When a tow tractor runs into a wall, two members lead the blow from its front plate to the bulkhead behind; this is one of them, and 500 are needed a year. Each takes 14 kN, which enters about 98 mm above the floor. In the truck's datum the front plate's rear face is at x = -162 and the bulkhead's front face at x = 200. A shelf lies above, with its underside at 188 mm and its inner edge 195 mm from the centre plane.

Two things turn nearby. The gearbox sweeps 180 mm around a vertical axis on the centre plane at x = 10. A castor at x = 60, 272.5 mm from the centre plane, sweeps 82 mm with its wheel, which reaches 125 mm high, and 59 mm with its fork, up to 141 mm.

Only a thin upright plate fits between the two sweeps. I place 10 mm of S235 at 200 to 210 mm from the centre plane: 20 mm outside the gearbox's sweep and almost 4 mm clear of the castor's fork.

In front the plate reaches down to 50 mm, so that it backs the front plate where the blow arrives. From x = -70 to about 0 its lower edge rises to 125 mm and lets the castor wheel swing beneath. Corners of 30 mm radius ease the step.

The raised part is the weakest, 63 x 10 mm. Its middle lies 59 mm above the blow, so it sees 14,000 x 59 / 6,615 = 125 MPa in bending and 22 MPa in compression. That is 147 MPa of the steel's 235, before the shelf on its top edge helps.

The outline is laser-cut with no bends. Both ends and the top edge are welded, and the coating follows with the frame.

The model, in CadQuery:

```python
"""Stringer. Leads a blow on the bumper back to the bulkhead; drawn as the left one."""

import cadquery as cq

WALL_T = 10
BAY_FRONT = 210
BULKHEAD_X = BAY_FRONT - WALL_T
NOSE_X = -172
SHELF_Z = 188
STRINGER_Y = 200
STRINGER = [(NOSE_X + WALL_T, 50), (-70, 50), (-10, 125), (BULKHEAD_X, 125), (BULKHEAD_X, SHELF_Z), (NOSE_X + WALL_T, SHELF_Z)]
BEND_R = 30

result = (
    cq.Workplane("XZ", origin=(0, -STRINGER_Y, 0))
    .polyline(STRINGER)
    .close()
    .extrude(WALL_T)
    # the two bends of the lower edge
    .edges("|Y")
    .filter(lambda e: NOSE_X + WALL_T + 1 < e.Center().x < BULKHEAD_X - 1)
    .fillet(BEND_R)
)
```
